This is the roof of a camera housing on an outdoor robot. Measured from the housing's front and, for height, from the front of its seam, it continues a lower shell with corners at (0, ±71), (111, −71), (111, 4) and (79, 71) mm, rounded by 33, 22, 60 and 22 mm. The seam rises 12 mm in an S between 12 and 56 mm from the front. Four 3.5 mm screws come from below at (26, ±52), (94, −52) and (70, 48); the ledge they pass through is at −9.6 mm, and their tips reach 0. The camera stands 16.5 mm high. A window in the front reaches 15 mm up, 28 mm to each side at the seam. A separate cover, 81 × 130 mm with 39 mm corners, is glued on top from 5 mm behind the front, with a gate stub of up to 0.7 mm under the middle of its rear edge. 50,000 a year.

Sun and rain ask for ASA, and the shape is an open-bottomed box, so it is moulded and drawn straight up. The mould parts along the S-shaped seam, which avoids a slide. The walls are 2.4 mm with 1° of draft, and the top edge is rounded by 3 mm. Only the cover's recess thins the roof, to 1.8 mm, and the pocket for its gate stub to 1.1 mm.

I put the roof 25 mm above the seam's front. Its underside then clears the camera by about 6 mm. Four bosses reach down to the ledge, so tightening the screws clamps boss on ledge and doesn't bend the shell. Each screw reaches 9.6 mm into its boss.

The window's opening narrows by 3° upward from the seam, because there the two mould halves shut against each other. On top, a recess 0.6 mm deep locates the cover, and a small pocket 0.7 mm deeper takes its gate stub so the cover lies flat.

The part in CadQuery (millimetres):

```python
"""Pod upper shell. The housing's front is at x = 64, and the front of its seam at z = 236."""

import math
import cadquery as cq

THIN = 2.4  # small mouldings
DRAFT = math.tan(math.radians(1))
SHUT_OFF = math.tan(math.radians(3))  # lean of an edge beside which a mould's halves shut on each other
PILOT = {2.9: 2.3, 3.5: 2.8, 4.2: 3.3, 4.8: 3.8}  # holes for thread-forming screws
GATE_ROOM = 0.7  # a piece that lies against another's gate is relieved by so much for the vestige
POD = [(64, -71, 33), (175, -71, 22), (175, 4, 60), (143, 71, 22), (64, 71, 33)]
POD_TOP = 261
POD_DECK_Z = 224
POD_SEAM = (236, 248)
POD_WAVE = (76, 120)
POD_CAP = (69, 150, 65)
POD_SCREWS = [(90, -52), (90, 52), (158, -52), (134, 48)]
WINDOW_HALF = 28
WINDOW_Z = (228, 251)


def oblong(x0, x1, y0, y1, radius, z0, z1):
    """An upright block with rounded corners."""
    return (
        cq.Workplane("XY", origin=((x0 + x1) / 2, (y0 + y1) / 2, z0))
        .rect(x1 - x0, y1 - y0)
        .extrude(z1 - z0)
        .edges("|Z")
        .fillet(radius)
    )


def outline(corners, z=0, inset=0):
    """The rounded outline through corners (x, y, radius), counter-clockwise, drawn in by inset."""
    points, arcs = [cq.Vector(x, y, z) for x, y, _ in corners], []
    for k, corner in enumerate(points):
        a = (corner - points[k - 1]).normalized()
        b = (points[(k + 1) % len(points)] - corner).normalized()
        turn = math.atan2(a.cross(b).z, a.dot(b))
        corner = corner + cq.Vector(0, 0, 1).cross(a + b) * (inset / (1 + a.dot(b)))
        reach = (corners[k][2] - inset) * math.tan(turn / 2)
        arcs.append(cq.Edge.makeTangentArc(corner - a * reach, a, corner + b * reach))
    edges = []
    for k, arc in enumerate(arcs):
        edges += [arc, cq.Edge.makeLine(arc.endPoint(), arcs[(k + 1) % len(arcs)].startPoint())]
    return cq.Wire.assembleEdges(edges)


def drafted(corners, root, tip, inset=0, draft=DRAFT):
    """A solid on that outline, which narrows by its draft from height root to height tip."""
    wires = [outline(corners, root, inset), outline(corners, tip, inset + draft * abs(tip - root))]
    return cq.Workplane(obj=cq.Solid.makeLoft(wires, True))


def pegs(places, d, tip, root, draft=0.0):
    """Round bosses or holes, d across at height tip, widening by draft toward height root."""
    peg = cq.Solid.makeCone(d / 2, d / 2 + draft * abs(root - tip), root - tip)
    return (
        cq.Workplane("XY", origin=(0, 0, tip))
        .pushPoints(places)
        .eachpoint(lambda loc: peg.moved(loc), useLocalCoordinates=True)
    )


def pilots(places, size, mouth, bottom):
    """Cored holes for thread-forming screws, which narrow from height mouth to height bottom."""
    return pegs(places, PILOT[size] + 0.1, mouth, bottom, -0.6 * DRAFT)


def screw_bosses(body, places, size, tip, root, bottom):
    """Bosses from height root to height tip, cored for thread-forming screws as far as height bottom."""
    bosses = pegs(places, round(2.1 * size, 1), tip, root, DRAFT)
    return body.union(bosses).cut(pilots(places, size, tip, bottom))


def pod_wave(heights):
    """All that lies under the S-shaped line from the pod's front height to its rear height."""
    (x0, x1), (z0, z1) = POD_WAVE, heights
    return (
        cq.Workplane("XZ")
        .moveTo(x0, z0)
        .spline([(x1, z1)], tangents=[(1, 0), (1, 0)], includeCurrent=True)
        .lineTo(260, z1)
        .lineTo(260, 140)
        .lineTo(0, 140)
        .lineTo(0, z0)
        .close()
        .extrude(150, both=True)
    )


def pod_window():
    """Widest at the pod's seam."""
    low, high = ((WINDOW_HALF - SHUT_OFF * (z - POD_SEAM[0]), z) for z in WINDOW_Z)
    corners = [(side * y, z) for side, (y, z) in ((-1, low), (1, low), (1, high), (-1, high))]
    return (
        cq.Workplane("YZ", origin=(50, 0, 0))
        .polyline(corners)
        .close()
        .extrude(19)
        .edges("|X")
        .fillet(POD_SEAM[0] - WINDOW_Z[0])
    )


part = drafted(POD, POD_SEAM[0] - 1, POD_TOP).faces(">Z").edges().fillet(3)
cavity = drafted(POD, POD_SEAM[0] - 1, POD_TOP - THIN, THIN).faces(">Z").edges().fillet(THIN / 2)
part = part.cut(cavity).cut(pod_wave(POD_SEAM)).cut(pod_window())

cap_x0, cap_x1, cap_y = POD_CAP
part = part.cut(
    oblong(cap_x0 - 0.2, cap_x1 + 0.2, -cap_y - 0.2, cap_y + 0.2, 39 + 0.2, POD_TOP - 0.6, POD_TOP)
)
part = part.cut(
    oblong(cap_x1 - 3, cap_x1, -3, 3, 1, POD_TOP - 0.6 - GATE_ROOM, POD_TOP)
)  # under the cap's gate
part = screw_bosses(part, POD_SCREWS, 3.5, POD_DECK_Z + THIN, POD_TOP - 1.5, POD_TOP - THIN - 0.6)

result = part
```
